- Closes the top and both sides of a rack unit 438.4 wide and 44 high, in a slot of 44.45; nothing may stand above the top.
- Datum: mid-width, front face, underside; mm.
- Front panel: 1.2 thick; top lip z 42.8 to 44, ending at y 14; bottom lip up to z 1.2.
- Chassis inside: outer faces x ±217.7, top z 42.8, rear y 320. Four dimples on each side, 0.3 high, at y 70/126/185/260, z 22; the cover's sides bear on them.
- M3 threads below the top: x −132/0/132, y 312.4; flat heads 5.6 across, 1 high, 90°.
- M3 threads each side (y, z): (7.5, 7/37), (312, 23), and for rack brackets (49/299, 7/37).
- Chassis vents each side: fields centred y 103/148.5/222, z 20.4; 37 holes of 3.4, rows 3.5 apart, staggered, pitch 7. No opening over 5.
- Three steel tongues are spot-welded under the front edge.
- It slides 15 forward into place, and must join the chassis electrically.
- 2,000 a year, indoors.

A single U of 1.2 mm galvanised steel covers three faces with two bends. It is turret-punched, folded and, once the tongues are on, powder-coated outside only. The bare inside earths it to the chassis.

Inside it is 436 mm wide, which leaves 0.3 mm a side over the chassis. The dimples fill that gap, so the sides slide on them with no nominal play, bare metal on bare metal. The top starts at y = 14.6, 0.6 mm behind the panel's lip. The sides run on to y = 1.8, between the panel's lips, because the front screws sit at y = 7.5.

Screw holes in the sides are 4 mm for M3, so the threads behind need not line up exactly. The three on top are countersunk to 5.6 mm. The 1 mm heads end flush, and stay within the 1.2 mm sheet.

Vents are 3 mm, under the 5 mm limit and smaller than the holes behind them. Neighbours are 4.95 mm apart on the diagonal, so almost 2 mm of steel remains between them.

The part in FreeCAD (millimetres):

```python
"""Cover."""

import FreeCAD as App
import Part
from FreeCAD import Vector

WIDTH, DEPTH, HEIGHT = 438.4, 320, 44  # 19 inch rack, 1U
T = 1.2
R = 1.2
SEAM = 0.6  # behind the panel's lips, wide enough for four bends and the powder
FIT = 0.3  # at folded corners, and inside the cover's sides until their screws draw them in
TOP_LIP = 14
BRACKET_Z = (7, 37)
SIDE_SCREWS = [(7.5, z) for z in BRACKET_Z] + [(312, 23)]  # y, z
BRACKET_HOLES = [(y, z) for y in (49, 299) for z in BRACKET_Z]  # M3, 6 deep at most, for 19 inch rack brackets in front or behind
TOP_SCREWS = [(x, DEPTH - 7.6) for x in (-132, 0, 132)]  # x, y
VENTS_Y, VENT_Z, VENT_PITCH, VENT_D = (103, 148.5, 222), 20.4, 7, 3
CLEAR_D = 4
SINK_D = 5.6
HALF, BEND = WIDTH / 2, R + T
NOSE_Z = BEND - FIT
VENT_HOLES = [(y + i * VENT_PITCH / 2, VENT_Z + j * VENT_PITCH / 2) for y in VENTS_Y for i in range(-4, 5) for j in range(-4, 5)
              if (i + j) % 2 == 0 and abs(i * j) < 16]


def block(width, height, radius):
    """A block behind the panel's top lip, with its upper long edges rounded."""
    y = TOP_LIP + SEAM
    box = Part.makeBox(width, DEPTH - y, height, Vector(-width / 2, y, 0))
    edges = [e for e in box.Edges if e.BoundBox.YLength > 1 and e.BoundBox.ZMin > height / 2]
    return box.makeFillet(radius, edges)


cover = block(WIDTH, HEIGHT, BEND).cut(block(WIDTH - 2 * T, HEIGHT - T, R))

# the sides run on between the panel's lips
sides = [
    Part.makeBox(T, TOP_LIP - T, HEIGHT - BEND - NOSE_Z, Vector(x, T + SEAM, NOSE_Z))
    for x in (-HALF, HALF - T)
]
cover = cover.multiFuse(sides).removeSplitter()

# the left side is like the right
side_holes = [
    Part.makeCylinder(d / 2, WIDTH, Vector(-HALF, y, z), Vector(1, 0, 0))
    for points, d in ((VENT_HOLES, VENT_D), (SIDE_SCREWS + BRACKET_HOLES, CLEAR_D))
    for y, z in points
]
cover = cover.cut(side_holes)

down = Vector(0, 0, -1)
for x, y in TOP_SCREWS:
    top = Vector(x, y, HEIGHT)
    cover = cover.cut(Part.makeCylinder(CLEAR_D / 2, T, top, down))
    cover = cover.cut(Part.makeCone(SINK_D / 2, 0, SINK_D / 2, top, down))  # 90 degrees

result = cover
Part.show(result)
```
